A lifting boom swings on top of a mast made of two plates. This part holds the boom pin's bushes in the mast.

Requirements:
- Mast plates: 12 mm thick, outer faces 130 mm apart, rounded to 60 mm radius about the pivot.
- Boom cheeks: inner faces 140 mm apart, on the same middle plane.
- Two bronze bushes for a 40 mm pin, pressed in from the ends: 48 mm outside, 36 mm long, with flanges 3 mm thick. Leave 0.5 mm of play between each flange and its cheek.
- Force on the pivot: up to 80 kN, while the boom swings slowly through 78°.
- Grease enters through one M6 nipple with a 5.5 mm thread, reached from behind between the mast plates.
- 200 a year, used outdoors.

The length follows from the fork: 140 less two flanges of 3 and two gaps of 0.5 leaves 133 mm. The boss therefore stands 1.5 mm proud of each mast plate, which keeps the bush flanges off the plates. Less the chamfer, only 0.5 mm of that is left for a weld outside, so the boss is welded all round to the plates' inner faces, with fillets of 5 mm leg. Their 3.5 mm throats carry the 80 kN at 55 N/mm².

It is turned from S355 tube, 66 mm outside and 48 inside. The 9 mm wall holds the nipple's whole thread. The bore is finished after welding, since the heat would spoil a finished seat.

Both bushes lie directly under the mast plates, so the 80 kN passes straight through the wall. On two bushes of 40 x 36 mm it is 28 N/mm².

One M6 hole at mid-length opens into the 61 mm space between the bushes, so a single nipple feeds both. All end edges have 1 mm chamfers, which lead the bushes in.

The part in CadQuery (millimetres):

```python
"""Mast boss. It lies along z from its right end at z = 0; x points to the rear and y up."""

import cadquery as cq

END_PLAY = 0.5  # a side, between thrust faces
LEAD = 1  # lead-in chamfer
AXLE_BUSH_D = 70
BOOM_HALF, BOOM_T = 80, 10
BOOM_IN = BOOM_HALF - BOOM_T
BUSH_D, BUSH_FLANGE_T = {30: 36, 40: 48, 60: AXLE_BUSH_D}, 3
BOSS_D = {30: 50, 40: 66}
NIPPLE_WAY = {"mast": 20, "rocker": 270, "bracket": 270, "axle": 270, "link": (145, 35), "lift foot": 110, "lift eye": 90, "tilt eye": 270, "slewing": 45}  # in each piece's own plane


def radial_hole(d, r, toward, z=0):
    """From the middle of a boss or eye out through its wall."""
    return (
        cq.Workplane("YZ", origin=(0, 0, z))
        .circle(d / 2)
        .extrude(r + 1)
        .rotate((0, 0, 0), (0, 0, 1), toward)
    )


def sleeve(outer, inner, length, lead=LEAD):
    """A turned tube with all four edges chamfered."""
    return (
        cq.Workplane("XY")
        .circle(outer / 2)
        .circle(inner / 2)
        .extrude(length)
        .edges("%CIRCLE")
        .chamfer(lead)
    )


def boss_length(gap):
    """A boss that fills a fork with the flanges of its two bushes."""
    return gap - 2 * (BUSH_FLANGE_T + END_PLAY)


d = 40
gap = 2 * BOOM_IN
toward = NIPPLE_WAY["mast"]

middle = boss_length(gap) / 2
result = sleeve(BOSS_D[d], BUSH_D[d], 2 * middle).cut(radial_hole(6, BOSS_D[d] / 2, toward, middle))
```
